A rescue buoy's rotomoulded polyethylene hull, 3.2 mm thick, has an opening 138 x 162 mm (corner radius 14) closed by a gasketed plate. The plastic would creep under the gasket, so it needs support from inside. Positions are from the opening's centre.
- Two like pieces share the opening: 2,000 a year.
- Blind rivet nuts clamp wall and support together at (±85, ±97), (±89, ±33) and (±29, ±101). Shank 7.1 mm, grip 8 to 10.5 mm.
- The gasket's seat is sunk, so the wall's inner side stands 3 mm further in over about 164 x 188 mm.
- That inner side is uneven; allow a 1.2 mm bed of filler.
- The gasket, 9 mm wide round the opening, presses with about 70 kPa.
- Pieces go in through an opening 158 x 182 mm in the opposite face.
- The opening itself stays clear.

The support has to be stiff and flat, and has to get inside. A whole ring with its ears would be 194 x 218 mm and could pass the way in only edge-on and cornerwise. So each piece is half a ring, 96.5 mm wide, with 1 mm between the two.

I laser cut it from 4.76 mm aluminium 5052. The nuts then grip 3.2 + 1.2 + 4.76 = 9.2 mm, in the middle of their range. Each of the six nuts has a 16 mm wide ear and a 7.3 mm hole.

The sunk seat needs room, so one milling pass takes a rebate 3 mm deep, 1 mm clear of the bulge all round. That leaves 1.76 mm behind the gasket. The gasket's 0.07 MPa × 9 mm = 0.63 N/mm acts about 10 mm from the rebate's edge, which bends that lip at about 12 MPa. The aluminium carries that easily, so the plastic is only pressed, not bent.

The part in CadQuery (millimetres):

```python
"""Backing frame. One of two like halves, which pass the near opening. Rim and ears are bedded on the hull's wall, and the rebate behind the gasket's seat."""

import math

import cadquery as cq

WALL = 3.2
HATCH_SCREWS = [(u, v) for u in (-85, 85) for v in (-97, 97)]
PANEL_SCREWS = HATCH_SCREWS + [(i * u, j * v) for u, v in ((89, 33), (29, 101)) for i in (-1, 1) for j in (-1, 1)]
MOUTH, FAR_MOUTH = (158, 182, 24), (138, 162, 14)  # width, height and corner of the opening in the near and the far recess
GASKET_STEP = 3  # the rim of the far opening is sunk for the gasket, inside the ring of screws
BACKING, BACKING_RIM, BACKING_EAR, BACKING_HOLE, BACKING_PLAY = 4.76, 8, 16, 7.3, 1
REBATE = WALL + BACKING_PLAY  # so far past the gasket's step


def band(z, depth, width, height, corner, grow=0.0):
    """A rounded rectangle from height z up, grown all round."""
    return (
        cq.Workplane("XY", origin=(0, 0, z))
        .rect(width + 2 * grow, height + 2 * grow)
        .extrude(depth)
        .edges("|Z")
        .fillet(corner + grow)
    )


def backing_ring():
    """Half of a ring round the far opening, with an ear for each rivet nut."""
    corner_x, corner_y = MOUTH[0] / 2 - MOUTH[2], MOUTH[1] / 2 - MOUTH[2]
    ring = band(0, BACKING, *MOUTH, BACKING_RIM)
    for u, v in PANEL_SCREWS:
        inward = math.atan2(max(-corner_y, min(v, corner_y)) - v, max(-corner_x, min(u, corner_x)) - u)
        ear = (
            cq.Workplane("XY")
            .center(u + BACKING_EAR / 2 * math.cos(inward), v + BACKING_EAR / 2 * math.sin(inward))
            .slot2D(2 * BACKING_EAR, BACKING_EAR, math.degrees(inward))
            .extrude(BACKING)
        )
        ring = ring.union(ear)
    holes = cq.Workplane("XY").pushPoints(PANEL_SCREWS).circle(BACKING_HOLE / 2).extrude(BACKING)
    half = cq.Workplane("XY", origin=(BACKING_PLAY / 2, 0, 0)).box(
        MOUTH[0], 2 * MOUTH[1], BACKING, centered=(False, True, False)
    )
    return ring.cut(band(0, BACKING, *FAR_MOUTH)).cut(holes).intersect(half)


frame = backing_ring().cut(band(BACKING - GASKET_STEP, GASKET_STEP, *MOUTH, REBATE))

result = frame
```
